The last planetary stage of a cordless corkscrew turns its output shaft through this part, which carries three steel planets, each 4.7 mm wide with a 4.15 mm bore, on a 7.5 mm orbit. The shaft ends in a hexagon 6.9 mm across flats and 2.1 mm high, standing on a 13 mm collar on which the part rests; the next stage's plate begins 7 mm above that collar, and the fixed ring's teeth leave a 24 mm circle. It must pass 2.2 N m both ways in grease, at 300,000 a year.

Each planet pushes with 2.2 N m / 7.5 mm / 3 = 98 N. I make plate and axles as one piece of sintered steel, hardened, because separate pins would mean three more parts and three press fits.

The plate is 2.1 mm thick, the full height of the shaft's hexagon, and 21 mm across, which clears the ring's teeth by 1.5 mm. Its 7.0 mm hexagon slides over the shaft with 0.1 mm of play, so planets and ring can centre it.

The axles are 4 mm thick and 4.3 mm long, so they end below the planets' faces and cannot rub on the next plate. With the load about 2.2 mm up, the bending stress at the root is 98 × 2.2 / 6.3 mm³ = 34 MPa. Axles and hexagon all lie along the pressing direction, and a 0.2 mm chamfer on the axle tips helps the planets on.

The model, in CadQuery:

```python
"""Output carrier."""

import math

import cadquery as cq

MODULE = 0.5
SUN = 10
PLANET = 20
CARRIER_T = 2.1
CARRIER_R = 10.5
AXLE_D = 4
AXLE_L = 4.3
ORBIT = MODULE * (SUN + PLANET) / 2
SHAFT_ANGLE = -20
HEX_AF = 7


def carrier_plate():
    return (
        cq.Workplane("XY")
        .circle(CARRIER_R)
        .extrude(CARRIER_T)
        .faces(">Z")
        .workplane()
        .polarArray(ORBIT, 0, 360, 3)
        .circle(AXLE_D / 2)
        .extrude(AXLE_L)
        .faces(">Z")
        .edges()
        .chamfer(0.2)
    )


shaft_hex = (
    cq.Workplane("XY")
    .polygon(6, HEX_AF / math.cos(math.pi / 6))
    .extrude(CARRIER_T)
    .rotate((0, 0, 0), (0, 0, 1), SHAFT_ANGLE)
)

carrier = carrier_plate().cut(shaft_hex)

result = carrier
```
